This part joins a palletizing robot's shoulder drive to the upper arm's tube, which stands square to the shoulder axis.

Datum: shoulder axis, depth from the joint face.
- Drive flange: 130 mm hub that enters 16 mm, ten M10 threads on a 110 mm circle at 35 kN each, 30° apart but none square to the tube; there sits an 8 mm dowel at radius 55. A steel ring, 92 to 128 mm across and 3 thick, goes under the heads; both go in from the far side.
- Arm tube collar: axis at depth 104, face 90 mm from the shoulder axis. Flange 140 mm, pilot 90 mm and 5 long, twelve M6 screws on a 126 mm circle.
- Far side: round cover, 160 mm across, four M4 screws on a 148 mm circle, with a gasket.
- A 9 mm harness turns from the drive into the tube.
- Rubber band: 17 mm wide, stretched over the barrel's mouth at the joint face, on a seat 172 mm across.
- Load: 1,140 N m about the axis.
- 600 a year; IP54.

Two round seats at right angles with a cable bend between them make a hollow tee. Milled from solid, most of the block would become chips. At 600 a year a sand casting in A356 with one core is the cheaper way, and only the seats are machined.

The barrel is 176 mm across with a 9 mm wall, and 190 mm long, so it runs 16 mm past the neck and leaves a full rim for the cover. The opening there is 136 mm, because the 128 mm ring and the screws have to pass through it.

The socket is 16 mm deep. Its floor is machined to 9.5 mm under the ring and has a 90 mm hole for the harness.

The neck is 140 mm outside and 108 inside. That 16 mm wall holds eight of the M6 threads and sees only 1,140,000 / 174,000 = 6.6 N/mm². The other four, nearest the barrel's ends, stand over its hollow in about 13 mm of metal. Their 20 mm holes break through it, but the screws, 20 mm long through a 10 mm flange, need only 10 mm. The most loaded of the twelve screws takes 4 × 1,140 / (12 × 0.126) = 3.0 kN.

The part in CadQuery (millimetres):

```python
"""Shoulder knuckle. The shoulder axis is z, with the joint face on z = 0 and depth along -z; the arm tube points along +y."""

import math
import cadquery as cq

ARM_OFFSET = 205  # the upper arm stands this far behind the base axis
GAP = 1  # between two links
SOCKET = 16  # how far a link slides over an output flange
LEAD_IN = 0.5

# Large joint core
HUB = 130
DOWEL = (55, 8)  # distance from the axis, diameter
BAND = (172, 17)
FLOOR = (90, 11)

# Clamp screws
CLAMP_CIRCLE = 110
CLAMP_RING = 128
CLAMP_SEAT = 9.5
TEN = (30, 60, 90, 120, 150, 210, 240, 270, 300, 330)

# Arm cap
CAP_D = 160
CAP_OPENING = 136
CAP_CIRCLE = 148
CAP_SCREW = (4, 12)

RIM = 12
CORE_R = 3

# Shoulder knuckle
SHOULDER_AT = 100
D = 176
LENGTH = 190
AT = ARM_OFFSET - SHOULDER_AT - GAP
NECK = 140
REACH = 90
ROOM = 158
NECK_ROOM = 108
BLEND = 4

# Root collar
PILOT = 90
ROOT_BOLTS = (126, 12, 6)  # circle, count, thread

PITCH = {4: 0.7, 6: 1}
CLEARANCE = {10: 11}


def tapped(places, size, depth):
    """Threads are plain, at the major diameter."""
    pitch = PITCH[size]
    return places.cboreHole(size - pitch, size, depth, depth + 3 * pitch)


# Outer skin, with the band round the socket and the taper down to the cap
taper = (D - CAP_D) / 2
skin = (
    cq.Workplane("XZ")
    .polyline([
        (0, 0),
        (BAND[0] / 2, 0),
        (BAND[0] / 2, -BAND[1]),
        (D / 2, -BAND[1]),
        (D / 2, taper - LENGTH),
        (CAP_D / 2, -LENGTH),
        (0, -LENGTH),
    ])
    .close()
    .revolve(360, (0, 0, 0), (0, 1, 0))
)
neck = cq.Workplane("XZ", origin=(0, 0, -AT)).circle(NECK / 2).extrude(-(REACH + 10))
beyond_neck = cq.Workplane("XZ", origin=(0, REACH, -AT)).rect(D, D).extrude(-20)
knuckle = skin.union(neck).edges("%BSPLINE").fillet(BLEND).cut(beyond_neck)

# Socket, clamp seat and main room, down to the cap opening
floor = -SOCKET - FLOOR[1]
back = RIM - LENGTH
profile = [
    (0, 0),
    (HUB / 2 + LEAD_IN, 0),
    (HUB / 2, -LEAD_IN),
    (HUB / 2, -SOCKET),
    (FLOOR[0] / 2, -SOCKET),
    (FLOOR[0] / 2, -SOCKET - CLAMP_SEAT),
    (CLAMP_RING / 2 + 1, -SOCKET - CLAMP_SEAT),
    (CLAMP_RING / 2 + 1, floor),
    (ROOM / 2, floor),
    (ROOM / 2, back + 14),
    (CAP_OPENING / 2, back),
    (CAP_OPENING / 2, -LENGTH),
    (0, -LENGTH),
    (0, 0),
]
section = (
    cq.Sketch()
    .polygon(profile)
    .vertices(cq.selectors.NearestToPointSelector((ROOM / 2, floor, 0)))
    .fillet(CORE_R)
    .reset()
    .vertices(cq.selectors.NearestToPointSelector((ROOM / 2, back + 14, 0)))
    .fillet(2 * CORE_R)
    .reset()
)
room = cq.Workplane("XZ").placeSketch(section).revolve(360, (0, 0, 0), (0, 1, 0))

# Neck room and the pilot bore of the root collar
neck_room = (
    cq.Workplane("XZ", origin=(0, 0, -AT))
    .circle(NECK_ROOM / 2)
    .extrude(-(REACH - RIM))
    .faces(">Y")
    .edges()
    .fillet(CORE_R)
)
pilot = cq.Workplane("XZ", origin=(0, REACH, -AT)).circle(PILOT / 2).extrude(RIM + 1)
knuckle = knuckle.cut(room).cut(neck_room).cut(pilot)

# For the link's screws, and for the dowel
socket_floor = cq.Workplane("XY", origin=(0, 0, -SOCKET))
clamp_spots = [
    (CLAMP_CIRCLE / 2 * math.cos(math.radians(angle)), CLAMP_CIRCLE / 2 * math.sin(math.radians(angle)))
    for angle in TEN
]
knuckle = knuckle.copyWorkplane(socket_floor).pushPoints(clamp_spots).hole(CLEARANCE[10], FLOOR[1])
knuckle = knuckle.copyWorkplane(socket_floor).pushPoints([(DOWEL[0], 0)]).hole(DOWEL[1], FLOOR[1])

# Root collar bolts
circle, count, thread = ROOT_BOLTS
root_pad = knuckle.faces(">Y").workplane(origin=(0, REACH, -AT))
knuckle = tapped(root_pad.polarArray(circle / 2, 15, 360, count), thread, 17)

# Cap screws
thread, length = CAP_SCREW
cap_end = knuckle.faces("<Z").workplane(origin=(0, 0, -LENGTH))
knuckle = tapped(cap_end.polarArray(CAP_CIRCLE / 2, 45, 360, 4), thread, length - 2)

result = knuckle
```
